One end of a cam shaft runs in a tapered bearing whose cup, 68 mm across and 14.5 wide, must be carried inside an iron housing and pushed inward with up to 9 kN. Measured inward from the housing's side face, there is a recess 125 mm across and 14 deep, with six M6 threads in its floor on a 105 mm circle, then a 90 mm bore; the cup's back belongs at 53 mm, and the space behind it must be at least 60 mm across for the turning cage. A 2 mm shim goes under the piece to set the preload, the outside must end flush, oil must stay in, and the piece must come out again for service. The table is sold at 200 a year.

Cup seat and spigot have to be concentric, so I turn them in one chucking from C45 bar. The spigot is 89.96 mm and 56 long, which carries the cup's seat at its inner end. The seat is 67.97 mm, a press fit, against a shoulder of 60 mm bore that clears the cage.

The flange is 12 mm thick, which with the 2 mm shim fills the recess and ends flush. Six counterbored holes take M6 screws on a 105 mm circle, and 9 kN puts only 1.5 kN on each.

An O-ring groove, 4 wide and 2.4 deep, sits 6 mm in from the flange and seals in the bore. A flush cover offers nothing to grip, so two of the screw holes are tapped M8 for drawing it out, with two long screws through a bar across the recess; the bar stands on two blocks on the housing's side face, so that the flush cover has room to come out. The M6 heads hide the threads. Don't jack against the housing through them: below lie the shim's holes and the housing's M6 threads, which an M8 screw would spoil. The outside is painted.

CAD program (FreeCAD, mm):

```python
"""Bearing cover.

z = 0 is the flange's inner face, which lies on the shim, 12 mm in from the housing's side face; z points out of the housing.
Sizes ending in _X run along the shaft from the table's middle, which is 180 mm in from that side face.
"""

import math

import FreeCAD as App
import Part
from FreeCAD import Vector

HALF_WIDTH = 180
LEAD_IN = 1
SLIP = 0.04  # off a spigot's diameter
SHOULDER_X = 108
TAPER_D = 68
TAPER_W = 19
COVER_D, COVER_T, COVER_PLAY = 125, 12, 0.4
COVER_SCREW_R, COVER_SCREWS = 52.5, 6
COVER_X = HALF_WIDTH - COVER_T
JACK_HOLES, JACK_THREAD = 2, 8  # two of the screw holes are tapped, to draw the cover out; the heads hide them
SIDE_BORE, SPIGOT_END_X, CUP_SHOULDER_D = 90, 112, 60  # the shoulder clears the cage of a 32008 X
CUP_BACK_X = SHOULDER_X + TAPER_W
CUP_PRESS = 0.03  # the cups' seats are P7
SIDE_GROOVE_D = 85.2
SIDE_GROOVE_W = 4
SIDE_GROOVE_IN = 6
METRIC = {3: (0.5, 3.4, 5.5, 2.5, 6.5, 3.4), 6: (1, 6.6, 10, 5, 11, 6.5), 8: (1.25, 9, 13, 6, 14.5, 9),
          10: (1.5, 11, 16, 8, 18, 11), 12: (1.75, 13.5, 18, 10, 20, 13)}


def outline(points):
    """A face through the points; it is the half section (radius, z) of a round piece."""
    corners = [Vector(x, 0, z) for x, z in points]
    return Part.Face(Part.makePolygon(corners + corners[:1]))


def ring(bore, outside, start, end):
    """The half section of a plain ring."""
    return outline([(bore / 2, start), (outside / 2, start), (outside / 2, end), (bore / 2, end)])


def polar_locations(radius, count):
    """Points on the flange's outer face, evenly spaced on a circle from +x."""
    angles = [2 * math.pi * i / count for i in range(count)]
    return [Vector(radius * math.cos(a), radius * math.sin(a), COVER_T) for a in angles]


CUP_DEPTH = CUP_BACK_X - SPIGOT_END_X


def spigot_outline(length):
    """A cover's spigot from the flange to its end, and the seat of the bearing cup inside it, as (radius, z)."""
    r, cup = (SIDE_BORE - SLIP) / 2, (TAPER_D - CUP_PRESS) / 2
    return [(r, 0), (r, LEAD_IN - length), (r - LEAD_IN, -length), (cup + LEAD_IN, -length), (cup, LEAD_IN - length),
            (cup, CUP_DEPTH - length), (CUP_SHOULDER_D / 2, CUP_DEPTH - length)]


COVER_SPIGOT_L = COVER_X - SPIGOT_END_X

r, c = (COVER_D - COVER_PLAY) / 2, LEAD_IN / 2
origin, axis, down = Vector(0, 0, 0), Vector(0, 0, 1), Vector(0, 0, -1)
cover = outline([(0, COVER_T), (r - c, COVER_T), (r, COVER_T - c), (r, 0), *spigot_outline(COVER_SPIGOT_L),
                 (CUP_SHOULDER_D / 2, 0), (0, 0)]).revolve(origin, axis, 360)
groove = ring(SIDE_GROOVE_D, SIDE_BORE, -SIDE_GROOVE_IN - SIDE_GROOVE_W, -SIDE_GROOVE_IN).revolve(origin, axis, 360)
cover = cover.cut(groove)
for p in polar_locations(COVER_SCREW_R, COVER_SCREWS):
    cover = cover.cut(Part.makeCylinder(METRIC[6][1] / 2, COVER_T, p, down))
    cover = cover.cut(Part.makeCylinder(METRIC[6][4] / 2, METRIC[6][5], p, down))
for p in polar_locations(COVER_SCREW_R, JACK_HOLES):
    cover = cover.cut(Part.makeCylinder(JACK_THREAD / 2, COVER_T, p, down))

result = cover.removeSplitter()
Part.show(result)
```
